This is the upper wall of a vacuum cylinder, in which a piston 272 mm across rises and sinks. A rubber diaphragm, 2 mm thick, seals the piston and rolls along this wall, which must be 302 mm across inside and smooth. The wall runs from a lower barrel, 286 mm inside and 310 mm outside, to a flange with a 302 mm bore that lies 179 mm higher. It is joined airtight to both. At full load the cylinder hangs from its top, so the wall carries up to 14 kN in tension besides 0.7 bar of vacuum. The maker rolls and welds plate but cannot hone. A year's need is 80.

A diaphragm rolls instead of sliding, so the wall has to be smooth but not honed. That allows rolled plate: a laser-cut strip of S355, closed with one seam that is dressed flush inside, where the rubber passes.

The tube is 302 mm inside, 326 mm outside and 179 mm long. It leaves the diaphragm's fold a gap of 15 mm round the piston.

Load doesn't set the 12 mm wall: 14 kN over 11,800 mm² is 1.2 MPa. At the bottom the tube overlaps the lower barrel's end by 4 mm all round, and its outside stands 8 mm proud, which leaves a ledge for the weld. Both ends are cut square and plain, and there are no holes to seal.

CAD program (FreeCAD, mm):

```python
"""Upper barrel."""

import FreeCAD as App
import Part
from FreeCAD import Vector

TOP_FLANGE_T = 12
TOP_BARREL_D = 326
STEP_Z = 172
COVER_Z = 363
BARREL_T = 12
TOP_BORE = TOP_BARREL_D - 2 * BARREL_T
TOP_FLANGE_Z = COVER_Z - TOP_FLANGE_T
TOP_BARREL_H = TOP_FLANGE_Z - STEP_Z

barrel = Part.makeCylinder(TOP_BARREL_D / 2, TOP_BARREL_H)
bore = Part.makeCylinder(TOP_BORE / 2, TOP_BARREL_H)

result = barrel.cut(bore)
Part.show(result)
```
